The battery cable of a small car is bolted to this part, which carries 85 A out of the alternator's rectifier. Along its axis, with Z = 0 on the face of a live aluminium lug (6 mm thick, 8.2 bore with a 0.4 chamfer), a spacer of 8.1 bore runs from Z = 6 to 17.5 and the bracket's seat lies at Z = 18. An M8 x 1.25 thread must reach at least Z = 44 for a nut at 13 Nm, which pulls 8.1 kN while nobody can hold the inner end. A sideways pull of 100 N acts at Z = 42.5. In front of the lug sits a plastic board that must be held but not bear the nut's load: its ribs leave a 12.9 mm circle and end at Z = -8.2, to be flattened by 0.2, inside a cup of 14.9 mm. 200,000 are made yearly, for salty air.

The pull of the nut must end in metal, so a 13 mm shoulder bears on the lug at Z = 0. Its ring of 65 mm² presses at 124 MPa. The 14.6 head stands 8 mm further out, where it flattens the ribs by 0.2 and holds the board without putting the nut's load on it.

Behind the shoulder a knurl, rolled on an 8.25 blank and 5.6 long, cuts into the 8.2 bore and resists the nut's torque: 3.2 kN at its radius on about 34 mm² of flank, 94 MPa.

Then come a 7.9 shank that clears the spacer and a 7.1 blank for the rolled thread, which runs to Z = 46.3. The point ends at 47.5, 29.5 past the seat.

In the thread, 8,100 / 36.6 = 221 MPa of tension and 88 MPa of bending from the cable add to 309. Steel 23MnB4, hardened to class 8.8, yields at 640. It is cold headed, which suits the steps in diameter at this volume, and zinc plated against salt.

The model, in CadQuery:

```python
"""Stud. The shoulder bears on the positive lug, so that the head nips the board but the nut's load does not pass through it."""

import cadquery as cq

STUD_BORE = 8.2
KNURL_OVER = 0.05                           # blanks for DIN 82 RAA 0.5 over their holes; the crests roll up 0.2 more
LEAD_IN = 0.2
THREAD_D = 8
THREAD_FROM = 19
STUD_TO = 47.5
POINT = 1.2
HEAD_D, HEAD_FROM, HEAD_TO, HEAD_R = 14.6, -11, -8, 0.25
SHOULDER_D, SHANK_D, SHANK_TO = 13, 7.9, 15.5
KNURL_D, KNURL_L = STUD_BORE + KNURL_OVER, 5.6
NECK_D, NECK_AT = 7.1, 16.5                     # the thread's blank: ISO 965 6g after plating

section = [
    (0, HEAD_FROM), (HEAD_D / 2, HEAD_FROM), (HEAD_D / 2, HEAD_TO), (SHOULDER_D / 2, HEAD_TO),
    (SHOULDER_D / 2, -LEAD_IN), ((SHOULDER_D - LEAD_IN) / 2, 0),
    (KNURL_D / 2, 0), (KNURL_D / 2, KNURL_L), (SHANK_D / 2, KNURL_L + LEAD_IN), (SHANK_D / 2, SHANK_TO),
    (NECK_D / 2, NECK_AT), (NECK_D / 2, THREAD_FROM),
    (THREAD_D / 2, THREAD_FROM + (THREAD_D - NECK_D) / 2), (THREAD_D / 2, STUD_TO - POINT),
    (THREAD_D / 2 - POINT, STUD_TO), (0, STUD_TO),
]

result = (
    cq.Workplane("XZ")
    .polyline(section).close()
    .revolve(360, (0, 0, 0), (0, 1, 0))
    .edges("%CIRCLE")
    .filter(lambda e: e.radius() > HEAD_D / 2 - 0.01
            or (abs(e.Center().z) < 0.01 and e.radius() < KNURL_D / 2 + 0.01))
    .fillet(HEAD_R)
)
```
